Air at up to 6.5 bar drives this piston 3 mm up and down in a 16 mm bore, sealed by a 13 × 1.5 mm O-ring, in a small gripper of which 800 are made a year. Measured up from the lower bumper on which it lands, it carries a 13 × 10 × 2 mm ring magnet with its underside at 0.7 mm, a spring 11 mm outside and 8.8 mm inside that stands at 4 mm and presses down with 23 to 35 N, a 6 mm rod whose end sits at 8.5 mm, seals in the piston with a 4.5 × 1 mm O-ring centred at 10.3 mm and is held by an M3 × 10 cap screw from below, and an 8 mm bumper washer round the rod at 12.5 mm. The cylinder's roof is 10.1 mm up; the upper bumper gives an estimated 0.5 mm beyond the stroke when the piston runs into it, and a knock presses the piston down with 510 N.

A quick stroke against bumpers calls for little mass, so the piston is turned from 6061 and anodised. Lands, seal groove and rod seat come from one chucking and stay concentric.

The land is 15.9 mm across and 3.8 mm high, with its top at 6.5 mm, which stays 0.6 mm under the roof at the end of the stroke. The 13.5 mm groove floor squeezes the 1.5 mm cord by 17%. A ring recess 2.5 mm deep takes the spring inside the land's height and leaves 0.95 mm to the seal groove. An 8.4 mm hub guides the spring, holds 4 mm of rod and supports the upper bumper.

Below, a 9.8 mm foot centres the magnet and stands 0.7 mm lower than it, so the foot takes the landing and not the brittle magnet. A pocket 3.3 mm deep sinks the screw head 0.3 mm inside the foot.

CAD program (CadQuery, mm):

```python
"""Piston."""

from math import radians, tan
import cadquery as cq

CLEARANCE = {2: 2.4, 2.5: 2.9, 3: 3.4}
EDGE = 0.15  # edge break
LEAD = 0.3  # lead-in of seats and spigots
THIN_SEAL_LEAD = 0.4
SEAL_LEAD_ANGLE = 20
SEALED_FIT = 0.1  # play of the piston in the cylinder, before anodising
BORE = 16
PISTON_D, PISTON_T = BORE - SEALED_FIT, 3.8
FOOT_D, FOOT_H = 9.8, 2.7  # carries the magnet and lands on the lower bumper
HUB_D, HUB_H = 8.4, 6  # guides the spring
SPRING_SEAT_D, SPRING_SEAT_L = 11.6, 2.5  # ring recess round the hub
ROD_D, ROD_SEAT_L = 6, 4
PISTON_SCREW = 3
SCREW_POCKET_D, SCREW_POCKET_L = 6, 3.3
BORE_GROOVE = (13.5, 2)
PISTON_H = FOOT_H + PISTON_T + HUB_H
PISTON_SEAL_Z = FOOT_H + PISTON_T / 2


def ring(inner_d, outer_d, width, z):
    """A ring groove about Z, centred on height z."""
    return (
        cq.Workplane("XY", origin=(0, 0, z - width / 2))
        .circle(outer_d / 2)
        .circle(inner_d / 2)
        .extrude(width)
    )


piston = (
    cq.Workplane("XY")
    .circle(FOOT_D / 2)
    .extrude(FOOT_H)
    .faces("<Z")
    .edges()
    .chamfer(LEAD)
    .faces(">Z")
    .workplane()
    .circle(PISTON_D / 2)
    .extrude(PISTON_T)
    .faces(">Z")
    .edges()
    .chamfer(LEAD)
    .faces(">Z")
    .workplane()
    .circle(HUB_D / 2)
    .extrude(HUB_H)
    .faces(">Z")
    .edges()
    .chamfer(EDGE)
)

piston = piston.cut(
    ring(HUB_D, SPRING_SEAT_D, SPRING_SEAT_L, FOOT_H + PISTON_T - SPRING_SEAT_L / 2)
).cut(ring(BORE_GROOVE[0], BORE, BORE_GROOVE[1], PISTON_SEAL_Z))

piston = (
    piston.faces(">Z")
    .workplane()
    .hole(CLEARANCE[PISTON_SCREW])
    .faces(">Z")
    .workplane()
    .hole(ROD_D, ROD_SEAT_L)
    .faces("<Z")
    .workplane()
    .hole(SCREW_POCKET_D, SCREW_POCKET_L)
)

rod_lead = cq.Solid.makeCone(
    ROD_D / 2 + THIN_SEAL_LEAD,
    ROD_D / 2,
    THIN_SEAL_LEAD / tan(radians(SEAL_LEAD_ANGLE)),
    pnt=cq.Vector(0, 0, PISTON_H),
    dir=cq.Vector(0, 0, -1),
)

result = piston.cut(cq.Workplane(obj=rod_lead))
```
